Two of these, set face to face on one shaft, make the driven roller that grips cable and pulls it under the blade of a manual wire stripper. 8,000 are needed a year. Distances are from the plane where the two meet.

- Shaft: 16.96 mm, with a flat 1 mm deep that reaches 23 mm to each side.
- Bearing: its inner ring, 15 x 20.4 mm, starts at 32 mm and must hold the pair closed. The outer ring and the frame, also at 32 mm, must not be touched.
- Wire: round, 1.5 to 38 mm, to be centred on the meeting plane.
- Blade: its edge stops 11.2 mm from the shaft's axis and must still cut the 1.5 mm wire without touching the roller.
- Room: 26 mm of radius.
- Loads on the pair: 800 N from the blade and 8 N m of torque, in either direction; 33 N m when a wire jams.

A 45° flank on each piece makes a 90° groove that centres any round wire. The small end is 21 mm, so the blade stops 0.7 mm above the groove's root, while a 1.5 mm wire stands 1.8 mm high. The rim is 44 mm.

Forty V flutes, cut with a 60° pointed mill, leave narrow crests that bite the jacket. They are 0.7 mm deep at the root and 1.6 at the rim. The cutter runs out past both ends of the flank, which works only because the roller is in two halves.

A 20 mm hub reaches the bearing and touches its inner ring alone; the body ends 3 mm short of the frame. An M6 thread, 18.5 mm from the small end, takes a set screw onto the shaft's flat; its 8.3 kN in a jam, from half of the 33 N m on the edge of its 4 mm point, needs testing.

It is turned from C45, which induction hardens on the flank to about 50 HRC while the thread stays soft.

The part in CadQuery (millimetres):

```python
"""Roller cone. Half of the toothed roller, its small end up on z = 0."""

import math
import cadquery as cq

INSIDE = 64
ROOT_D, RIM_D = 21, 44  # a 90 degree groove
FLANK = (RIM_D - ROOT_D) / 2
CONE_L, CONE_BORE, CONE_SCREW_X, CONE_CHAMFER = 29, 17, 18.5, 1
HUB_D, HUB_END = 20, INSIDE / 2  # the bearings' inner rings abut the hubs and keep the groove shut
TEETH, CUTTER_ANGLE, FLUTE_ROOT, FLUTE_RIM = 40, 60, 1, 2.2  # V flutes, so deep along the axis at root and rim that they leave crests of 0.2


def turned(points):
    """A solid about Z from its half section, given as (radius, z)."""
    return cq.Workplane("XZ").polyline(points).close().revolve(360, (0, 0, 0), (0, 1, 0))


def flute_path():
    """The two ends (radius, z) of a flute's bottom, past root and rim."""
    return [(ROOT_D / 2 + share * FLANK, -FLUTE_ROOT - share * (FLANK + FLUTE_RIM - FLUTE_ROOT)) for share in (-0.1, 1.15)]


(r0, z0), (r1, z1) = flute_path()
run, point, height = cq.Vector(r1 - r0, 0, z1 - z0), math.tan(math.radians(CUTTER_ANGLE / 2)), FLUTE_RIM + 0.5
half = height * point / math.sqrt(1 - (point * run.z / run.x) ** 2)  # the cutter's point leaves a wider V on a slope
profile = cq.Wire.makePolygon(
    [cq.Vector(r0, 0, z0), cq.Vector(r0, half, z0 + height), cq.Vector(r0, -half, z0 + height)], close=True
)
flute = cq.Workplane(obj=cq.Solid.extrudeLinear(profile, [], run))

cone = turned([(CONE_BORE / 2, 0), (ROOT_D / 2, 0), (RIM_D / 2, -FLANK), (RIM_D / 2, CONE_CHAMFER - CONE_L),
               (RIM_D / 2 - CONE_CHAMFER, -CONE_L), (HUB_D / 2, -CONE_L), (HUB_D / 2, -HUB_END), (CONE_BORE / 2, -HUB_END)])
for i in range(TEETH):
    cone = cone.cut(flute.rotate((0, 0, 0), (0, 0, 1), (i + 0.5) * 360 / TEETH))
screw_hole = cq.Workplane("XZ", origin=(0, 0, -CONE_SCREW_X)).circle(6 / 2).extrude(RIM_D)
cone = cone.cut(screw_hole)

result = cone
```
